Please design the soft gripping pad on the long fingertips of a prosthetic hand. Sizes are in mm from the fingertip's hinge axis: z toward the tip, y toward the back.

The pad sits on a hard plastic back (PA6-GF30), which covers everything behind a line near y = 0 from z = 6.4 up. From that back a rounded plug, about 9 wide, stands toward the palm as far as y = -5.3 at z = 12, and ends at z = 24. Below z = 6.4 only this plug goes on to the root, and there the pad runs all round it. A slot 2.4 wide is open to the palm from z = 17.6 to 41.5, its floor at y = 2.3.

The root must stay above the slant z = 5.5 - 0.62y, where the finger folds. The whole fingertip has room for 18 in width, 54 in length, and 9 on the palm side.

It presses on objects with up to 50 N at z = 42. Skin contact, everyday dirt. 4,500 a year.

Grip on cutlery and paper wants a soft, high-friction skin that stands wiping, so the pad is silicone. It is moulded straight onto the hard back, which lies in the mould as an insert; no separate fitting is needed.

The back's slot fills with silicone and becomes a rib 2.4 mm wide and 24 mm long. It keys the pad against being rolled off sideways. The slot widens toward the palm, so the rib doesn't stop the pad from being peeled off. That takes a bond: a silicone grade that bonds itself to polyamide, or a primer on the back before moulding.

Beyond the plug the pad is about 5 mm thick, so it gives round an object where the 50 N act. Over the plug it thins to some 1.6 mm at z = 12, as that part mostly covers. The whole fingertip narrows from 12.9 mm at the root to about 10 mm near the end, with a domed tip for picking up small things.

At the root the edge is rounded to 0.6 mm at the sides and the back. Across the palm side a bevel takes the corner back toward the fold, and leaves the silicone only about 0.5 mm thick over the plug at that edge.

Behind the plug the pad closes in a collar under the back's lower edge. With the back starting at z = 6.4, only 0.1 mm of silicone would join this collar to the pad at each side, since at y = -1.25 the root's slant stands at 6.28; it would tear off there. So the back's designer is asked to raise the back's lower edge by 1 mm, to z = 7.4 at that point, and the pad is drawn to suit. That leaves 0.95 mm.

The part in CadQuery (millimetres):

```python
"""Finger pad."""

import math
import cadquery as cq

length = 48  # the index fingertip
ROOT_Z, ROOT_SLOPE, ROOT_FLAT, ROOT_R, COLLAR_Z = 5.5, 0.62, 4, 2, 7.4  # the fingertip's slanted root; the last is the back's lower edge, 0.95 clear of the slant so that the collar holds
STEM_Z = (5, 16)
TIP_ROWS = [  # z, half width, palm side, back, widest line
    (3, 6.6, -7.6, 4, -1.6),
    (12, 6.3, -7.1, 4.6, -1.3),
    (21, 6, -5.4, 5.6, 0),
    (28, 6, -4.6, 6, 0.7),
    (36, 5.7, -4.9, 4.6, 0.2),
    (48, 5.2, -5.4, 3.3, -0.4),
]
TIP_RIDGE = (2.3, 2.1, 1.7, 1.7, 2.7, 2.5)  # fullness of the back at each row: a ridge that opens into a flat nail
PLUG_ROWS = [(2, -5, 5, -6, 2.8, 2.3, -1.6), (12, -4.6, 4.6, -5.3, 3, 2.3, -1.3), (24, -3.8, 3.8, -4.4, 3.2, 2.3, 0)]
PAD_BEVEL, PAD_RIM_R = ((-5.3, 6.9), (-7.9, 15)), 0.6  # the crease over the pad's root, seen from the side, and its rounded rim


def outline_at(z, x0, x1, y0, y1, above, below, mid, slope):
    """The outline at height z: x0 to x1 wide at the line y = mid, y0 to y1 deep. above, below: 2 an ellipse, 3 full, 6 nearly square. Both halves lean in from mid by slope, the draft."""
    x, half, edges = (x0 + x1) / 2, (x1 - x0) / 2, []
    for high, power in ((y1 - mid, above), (y0 - mid, below)):
        lean = min(slope * abs(high), 0.6 * half)
        turns = [k * math.pi / 400 for k in range(401)]
        rise = [abs(math.sin(t)) ** (2 / power) if 0 < k < 400 else 0 for k, t in enumerate(turns)]
        fine = [
            cq.Vector(x + (half - lean * r) * math.copysign(abs(math.cos(t)) ** (2 / power), math.cos(t)), mid + high * r, z)
            for t, r in zip(turns, rise)
        ]
        run = [0]
        for a, b in zip(fine, fine[1:]):
            run.append(run[-1] + (b - a).Length)
        points = [fine[0]]
        for k in range(1, 12):
            s = run[-1] * k / 12
            i = sum(r <= s for r in run) - 1
            points.append(fine[i] + (fine[i + 1] - fine[i]) * ((s - run[i]) / (run[i + 1] - run[i])))
        points.append(fine[-1])
        ways = [cq.Vector(-lean, way * high, 0).normalized() * (run[-1] / 12) for way in (1, -1)]
        edges.append(cq.Edge.makeSpline(points, tangents=ways, parameters=list(range(13)), scale=False))
    return cq.Wire.assembleEdges(edges)


def rounded(row, depth):
    """Rows that close the upper end over depth with a dome."""
    z, x0, x1, y0, y1, above, below, mid = row
    x, out = (x0 + x1) / 2, []
    for f in (1, 0.99, 0.97, 0.93, 0.87, 0.8, 0.7, 0.6, 0.5, 0.4, 0.3, 0.2, 0.12):
        out.append((
            z - depth * (1 - math.sqrt(1 - f * f)),
            x + (x0 - x) * f,
            x + (x1 - x) * f,
            mid + (y0 - mid) * f,
            mid + (y1 - mid) * f,
            above,
            below,
            mid,
        ))
    return out


def even(rows):
    """Rows at even steps, on curves that pass through the given ones and never overshoot them: a loft through uneven sections bulges."""
    steps = [math.hypot(b[0] - a[0], max(abs(v - u) for u, v in zip(a[1:5], b[1:5]))) for a, b in zip(rows, rows[1:])]
    rates = [[(v - u) / h for u, v in zip(a, b)] for a, b, h in zip(rows, rows[1:], steps)]
    slopes = [
        rates[0],
        *([2 * p * q / (p + q) if p * q > 0 else 0 for p, q in zip(a, b)] for a, b in zip(rates, rates[1:])),
        rates[-1],
    ]
    out, count = [], min(max(round(sum(steps) / 15), 20), 40)
    for i in range(count):
        s, k = i * sum(steps) / (count - 1), 0
        while k < len(steps) - 1 and s > steps[k]:
            s, k = s - steps[k], k + 1
        t, h = s / steps[k], steps[k]
        out.append([
            (1 + 2 * t) * (1 - t) ** 2 * a + t * (1 - t) ** 2 * h * p + t * t * (3 - 2 * t) * b + t * t * (t - 1) * h * q
            for a, b, p, q in zip(rows[k], rows[k + 1], slopes[k], slopes[k + 1])
        ])
    return out


def body(rows, dome, draft=2.5):
    """A smooth solid up Z through rows (z, x0, x1, y0, y1, above, below, mid), square at the bottom and closed by a dome inside the last z."""
    rows = even([*rows[:-1], *rounded(rows[-1], dome)])
    wires = []
    for k, row in enumerate(rows):
        a, b = rows[max(k - 1, 0)], rows[min(k + 1, len(rows) - 1)]
        steep = min(math.hypot(1, max(abs(b[1] - a[1]), abs(b[2] - a[2])) / (b[0] - a[0])), 4)
        wires.append(outline_at(*row, math.tan(math.radians(draft)) * steep))
    return cq.Workplane(obj=cq.Solid.makeLoft(wires))


def side_view():
    """The plane for side profiles (y, z), extruded 24 along X."""
    return cq.Workplane("YZ", origin=(-12, 0, 0))


# the slanted root, with a rounded knee where it turns flat
root_angle = math.atan(ROOT_SLOPE)
knee_y = (ROOT_Z - ROOT_FLAT) / ROOT_SLOPE
knee = ROOT_R * math.tan(root_angle / 2)
under_root = (
    side_view()
    .moveTo(-12, -3)
    .lineTo(12, -3)
    .lineTo(12, ROOT_FLAT)
    .lineTo(knee_y + knee, ROOT_FLAT)
    .tangentArcPoint(
        (knee_y - knee * math.cos(root_angle), ROOT_FLAT + knee * math.sin(root_angle)),
        relative=False,
    )
    .lineTo(-12, ROOT_Z + 12 * ROOT_SLOPE)
    .close()
    .extrude(24)
)

fingertip = body(
    [(z, -w, w, palm, back, n, 2.3, mid) for (z, w, palm, back, mid), n in zip(TIP_ROWS, TIP_RIDGE)],
    dome=6.5,
)

# Where the pad meets the silver back, seen from the side.
tip_seam = [
    (TIP_ROWS[0][4] + 0.35, COLLAR_Z),
    *((mid + 0.3, z) for z, *_, mid in TIP_ROWS[1:-1]),
    (TIP_ROWS[-1][4] + 0.35, length - 5),
    (TIP_ROWS[-1][4] + 0.2, length + 2),
]
tip_back = (
    side_view()
    .spline(tip_seam)
    .lineTo(12, length + 2)
    .lineTo(12, COLLAR_Z + 0.6)
    .close()
    .extrude(24)
)

# It cores the fingertip out, and the pad keys into it.
z0, z1 = STEM_Z[1] + 1.6, length - 6.5
trough_top = cq.Sketch().rect(2.4, z1 - z0).vertices().fillet(1)
trough_bottom = cq.Sketch().rect(2.7, z1 - z0 + 0.3).vertices().fillet(1)
tip_trough = (
    cq.Workplane("XZ", origin=(0, 2.3, (z0 + z1) / 2))
    .placeSketch(trough_top, trough_bottom.moved(cq.Location(cq.Vector(0, 0, 10.3))))
    .loft(ruled=True)
)

plug = body([(*r[:6], *r[5:]) for r in PLUG_ROWS], dome=6)

# The whole fingertip, as the pad's mould shapes it.
(bevel_y0, bevel_z0), (bevel_y1, bevel_z1) = PAD_BEVEL
bevel = (
    side_view()
    .polyline([(bevel_y0, bevel_z0), (bevel_y1, bevel_z1), (bevel_y1, bevel_z0)])
    .close()
    .extrude(24)
)
pad_form = (
    fingertip.cut(under_root)
    .edges("%BSPLINE")
    .filter(lambda edge: edge.BoundingBox().zmax < bevel_z1)
    .fillet(PAD_RIM_R)
    .cut(bevel)
)

pad = pad_form.cut(tip_back.cut(tip_trough)).cut(plug.cut(tip_trough))

result = pad
```
